Six of these U-shaped tubes form the condenser of a bench chiller, where R134a gives off 470 W in all and the pressure can reach 20 bar before a switch stops the compressor. Each passes through a steel frame 170 mm wide over its outer faces and through the 68 aluminium fins between them, in two holes of 8.15 mm diameter, 25 mm apart; it must slide in freely and then sit tight in every fin. At the open end, bends and lines of 6.35 mm tube are brazed 10 mm deep into its mouths, outside the frame where a torch can reach the joint, and at the closed end the housing's wall stands 24.8 mm from the frame. Production takes 12,000 a year.

A tube that slides through 68 fins is too loose to pass heat to them, so the fit is made afterwards. The hairpin is bent from 7.94 x 0.8 mm copper tube, laced in with 0.2 mm of play, and expanded from inside to 8.15 mm. Copper conducts well, stretches those 2.6 % without cracking and brazes easily. As drawn, though, the tube only fills the fins' 8.15 mm holes and does not press on them, so it does not yet sit tight. Before it is made, the fins' designer must change their holes to 8.05 mm: the tube still slides in with 0.11 mm of play, and its expansion then stretches each hole by 0.1 mm, which makes the fin grip. Expanding the tube further instead would widen the gap for the solder at its mouths.

One U replaces two straight tubes and a brazed bend, so the closed end has no joint to leak. The 25 mm hole spacing fixes its bend radius at 12.5 mm. Outside the frame the crown takes 18 mm, clear of the housing.

The mouths stand 4 mm out, so a torch reaches only the first 4 mm of the 10 mm joint; the other 6 mm lie within the frame and the first fins, where the solder may not run. Those 4 mm hold on their own: they are five times the 0.8 mm wall, and three times makes a brazed lap as strong as the tube. The expanded bore of 6.6 mm leaves 0.125 mm round a 6.35 mm tube, a gap that draws solder in. At 20 bar the wall sees 2 x 6.6 / (2 x 0.775) = 8.5 MPa, little for copper.

The model, in build123d:

```python
"""Hairpin, drawn at its expanded size. The origin is the middle of one mouth, 4 mm outside the frame; y runs towards the closed end."""

from math import radians, tan
from build123d import *

CUT = Mode.SUBTRACT
TUBE_PITCH = 25
HAIRPIN = (8.15, 0.775, TUBE_PITCH / 2)
HAIRPIN_PATH = [(0, 0, 0), (0, 188, 0), (TUBE_PITCH, 188, 0), (TUBE_PITCH, 0, 0)]


def centre_line(path, radius):
    """Straights and bends through the corners of path, from its first point as origin."""
    points = [Vector(p) - Vector(path[0]) for p in path]
    end = points[0]
    with BuildLine() as line:
        for a, b, c in zip(points, points[1:], points[2:]):
            come, go = (b - a).normalized(), (c - b).normalized()
            back = radius * tan(radians(come.get_angle(go) / 2))
            if (b - come * back - end).length > 0.001:
                Line(end, b - come * back)
            end = b + go * back
            TangentArc(b - come * back, end, tangent=come)
        Line(end, points[-1])
    return line.wire()


def bent_tube(path, d, wall, radius):
    with BuildPart() as tube:
        with BuildSketch(Plane((0, 0, 0), z_dir=Vector(path[1]) - Vector(path[0]))):
            Circle(d / 2)
            Circle(d / 2 - wall, mode=CUT)
        sweep(path=centre_line(path, radius))
    return tube.part


result = bent_tube(HAIRPIN_PATH, *HAIRPIN)
```
